Inside a pipette's handle, one part carries both the volume counter and the screwed-in tip cone. Datum: handle axis, z up from the cone's seating face, x rearward; mm.

- Handle bore: 21.7 across at z = 0, narrowing 0.6° a side. A groove behind it is 8.7 wide and reaches x = 14.9 at z = 25.8.
- Cone: male M18 x 1, 7.5 long, with a 20.8 flange. Tips push it up with 30 N.
- Two 2 mm cross pins run along x at y = ±7, z = 13.8.
- Three number wheels stand at z = 25.8. Their bores are 10.4 there, narrow 0.6° a side and end at z = 49.7. A window ring, 18.5 to 20.9 across, stands beside them; a slot behind, 10.8 wide at z = 25.8 and narrowing to 8.1 at z = 51.8, opens it for the pinions and what carries them.
- Pinion axle: 1.5 across, at x = 10.5, from z = 33.8 up. The lower pinion rests at z = 38.3.
- A 7 mm spring and piston head enter blind from below and run up inside the wheels. A 10.1 cup stands below them up to z = 21.8.
- 50,000 a year.

I mould it in ABS, which shrinks little and evenly, so that the long tube stays true for the wheels. The tube is 10.1 mm across at the floor and 9.6 mm at its top. That leaves the wheels 0.15 mm of play a side. Its bore, 7.5 mm at the narrowest, clears the spring, and a funnel under the floor leads spring and piston head in.

The body fits the handle with 0.05 mm a side. A key in the rear groove sets its angle. The pin holes are 1.97 mm, a light press. Each pin bears on about 6.8 mm of the base's wall, so 30 N gives 30 / (2 x 2 x 6.8) = 1.1 MPa.

The M18 x 1 thread is 9 mm long, 1.5 mm more than the cone's, so the flange seats first. Its core unscrews. A post at x = 10.5 holds the axle over 4.5 mm and carries the lower pinion on its end.

The model, in FreeCAD:

```python
"""Counter base, z up from the cone's seating face.

The fixed heights (DECK_Z, PIN_Z, TUBE_TOP and the like) and the z of bore_r and tube_r
count from the handle's lower end, which lies BASE_Z below that face.
"""

import FreeCAD as App
import Part
from FreeCAD import Vector
from math import radians, sin, tan

DRAFT = 0.6  # degrees
SLOPE = tan(radians(DRAFT))
PLAY = 0.15  # a side, between mouldings
SEAT_PLAY = 0.05  # a side, where a moulding is only located
BULGE_R = 12.5
MOUTH_H = 2.6
BORE_R = 10.9
DECK_Z, PLATE_Z = 31, 58.2  # the counter's floor and roof
SHOULDER_Z = PLATE_Z + PLAY
GROOVE_X, GROOVE_W = 14.6, 8.1  # room for the pinions
PIN_D, PIN_Y, PIN_Z, PIN_GRIP = 2, 7, 19, 0.03  # two cross pins fix the counter base, and so the cone, in the handle
MODULE = 0.75
WHEEL_TEETH = 20
PINION_TEETH = 8
AXLE_X, AXLE_D, AXLE_L = MODULE * (WHEEL_TEETH + PINION_TEETH) / 2, 1.5, 20
GEAR_H = 1.15
DRUM_H = 4.4
WHEEL_H = DRUM_H + 2 * GEAR_H
UNITS_Z = 51.2
TENS_Z = UNITS_Z - WHEEL_H
PINION_Z = TENS_Z - GEAR_H + PLAY
AXLE_Z = 39
TUBE_R, TUBE_BORE_R, TUBE_TOP, FUNNEL_H = 5.05, 3.75, 54.5, 2.4
CONE_THREAD_D = 18
CONE_THREAD_L = 7.5
BASE_Z = MOUTH_H + 2.6


def bore_r(z):
    """The handle's bore below its shoulder, at height z."""
    return BORE_R - z * SLOPE


def tube_r(z):
    """The tube that the wheels run on, at height z."""
    return TUBE_R - (z - DECK_Z) * SLOPE


def half_section(*points):
    """A profile to be revolved, of corners (radius, height) or (radius, height, fillet)."""
    corners = [Vector(point[0], 0, point[1]) for point in points]
    edges = []
    end = corners[0]
    for i in range(1, len(points)):
        corner = corners[i]
        if len(points[i]) == 3:
            radius = points[i][2]
            back = (corners[i - 1] - corner).normalize()
            ahead = (corners[(i + 1) % len(corners)] - corner).normalize()
            half = back.getAngle(ahead) / 2
            start = corner + back * (radius / tan(half))
            middle = corner + (back + ahead).normalize() * (radius / sin(half) - radius)
            edges.append(Part.LineSegment(end, start).toShape())
            end = corner + ahead * (radius / tan(half))
            edges.append(Part.Arc(start, middle, end).toShape())
        else:
            edges.append(Part.LineSegment(end, corner).toShape())
            end = corner
    edges.append(Part.LineSegment(end, corners[0]).toShape())
    return Part.Face(Part.Wire(edges))


def key_plan(grow=0):
    """The pinions' groove at its upper end, and the keys that ride in it."""
    plan = Part.makePlane(GROOVE_X - 4 - 2, GROOVE_W - 2, Vector(4 + 1, 1 - GROOVE_W / 2, 0))
    return plan.makeOffset2D(1 + grow)


def make_pin_holes(start):
    """The holes for the two cross pins, from start to the rear."""
    return Part.makeCompound([
        Part.makeCylinder((PIN_D - PIN_GRIP) / 2, BULGE_R - start, Vector(start, y, PIN_Z), Vector(1, 0, 0))
        for y in (-PIN_Y, PIN_Y)
    ])


deck, tube, post = (z - BASE_Z for z in (DECK_Z, TUBE_TOP, PINION_Z))
r, thread, under = CONE_THREAD_D / 2, CONE_THREAD_L + 1.5, deck - 2

key = key_plan((SHOULDER_Z - DECK_Z) * SLOPE - PLAY).translated(Vector(0, 0, under)).extrude(Vector(0, 0, deck - under))
body = half_section(
    (0, 0), (bore_r(BASE_Z) - SEAT_PLAY, 0), (bore_r(DECK_Z) - SEAT_PLAY, deck),
    (TUBE_R, deck), (tube_r(TUBE_TOP), tube), (0, tube),
).revolve(Vector(0, 0, 0), Vector(0, 0, 1), 360)
base = body.fuse(key).removeSplitter()

# The cone's thread, and a funnel that leads the piston's head and spring into the tube
bore = half_section(
    (0, 0), (r, 0), (r, thread), (r - 0.55, thread), (r - 0.7, under - FUNNEL_H, 1),
    (TUBE_BORE_R + (tube - under) * SLOPE, under, 1.5), (TUBE_BORE_R, tube), (0, tube),
).revolve(Vector(0, 0, 0), Vector(0, 0, 1), 360)
base = base.cut(bore)

# post for the pinions' axle
axle_post = Part.makeCone(2, 2 - (post - deck) * SLOPE, post - deck, Vector(AXLE_X, 0, deck))
base = base.fuse(axle_post).removeSplitter()
base = base.cut(Part.makeCylinder(AXLE_D / 2 + 0.03, AXLE_L, Vector(AXLE_X, 0, AXLE_Z - BASE_Z)))

base = base.cut(make_pin_holes(-BULGE_R).translated(Vector(0, 0, -BASE_Z)))

result = base
Part.show(result)
```
